- Holds a drone's drop load by a steel ring, and lets it fall when drawn out.
- Datum: the ring's middle, on the pin's axis; x toward the servo. Positions are for the shut state.
- Ring: 5 mm wire, in a pocket from x = -3.5 to 3.5. Load 100 N across the pin.
- Guides: three lined bushes of 5 mm bore, at x = -9 to -4, 4 to 9 and 16.5 to 21.5. Their housing ends at x = 22.
- Drive: a plastic link 4.8 mm thick with an end radius of 4.5 mm. It pulls at x = 36.5 through a 4 mm cross pin with a 6 mm head and 10.2 mm of grip. Stroke 15.9 mm.
- Two inductive sensors, 5 mm across, face the pin at x = 27.5 and 59.5, with their tips 5.5 mm from the axis. The first must see it shut, the second open.
- Outdoors, no lubrication. Ten a year.

The pin must slide under load after weeks outdoors, and the sensors must see it, so it is metal that resists rust: stainless 303, turned, with the head then milled.

The shank is 4.96 mm for the 5 mm bushes. At 100 N in double shear it sees 2.6 MPa. Its nose is at x = -9.5 when shut, past the first bush. Drawn 15.9 mm it stands at 6.4: out of the pocket, yet still inside the middle bush. A 2 mm taper leads it back in.

The head starts at x = 26, 4 mm clear of the housing, so it never acts as a stop. It is 12 mm round with flats 10 mm apart, which suit the cross pin's grip and give the sensors a flat face at 0.5 mm.

A 5 mm slot takes the link, so the pull stays on the axis. The head is 19 mm long and its cheeks run on past the cross pin. Open, they reach under the second sensor, while the cross pin's head stays clear of it.

The model, in build123d:

```python
"""Release pin. The head stands on z = 0 and the shank points down. The link pulls on the axis, in a clevis between two flats."""

from build123d import *

PIN_D = 5
PIN_PLAY = 0.04
PIN_NOSE = -9.5
PIN_TAPER = (0.8, 2)  # lead-in of the nose
PIN_HEAD_X, PIN_HEAD_D, PIN_HEAD_L, PIN_FLAT = 26, 12, 19, 5  # the head stops short of the bushes' housing
CLEVIS_W, CLEVIS_L, CLEVIS_PIN, PIVOT_D = 5, 15, 10.5, 4  # the cheeks run on past the clevis pin, so that its head stays clear of the second sensor
UP = (Align.CENTER, Align.CENTER, Align.MIN)
DOWN = (Align.CENTER, Align.CENTER, Align.MAX)
PIN_L = PIN_HEAD_X - PIN_NOSE

r, head = (PIN_D - PIN_PLAY) / 2, PIN_HEAD_D / 2
with BuildPart() as pin:
    with BuildSketch(Plane.XZ):
        Polygon((0, -PIN_L), (r - PIN_TAPER[0], -PIN_L), (r, PIN_TAPER[1] - PIN_L), (r, 0), (head, 0), (head, PIN_HEAD_L), (0, PIN_HEAD_L), align=None)
    revolve(axis=Axis.Z)
    with Locations(*[(s * (PIN_FLAT + head), 0, 0) for s in (-1, 1)]):
        Box(PIN_HEAD_D, PIN_HEAD_D, PIN_HEAD_L, align=UP, mode=Mode.SUBTRACT)
    with Locations((0, 0, PIN_HEAD_L)):
        Box(CLEVIS_W, PIN_HEAD_D, CLEVIS_L, align=DOWN, mode=Mode.SUBTRACT)
    with Locations(Location((PIN_FLAT, 0, CLEVIS_PIN), (0, 90, 0))):
        Hole(PIVOT_D / 2)

result = pin.part
```
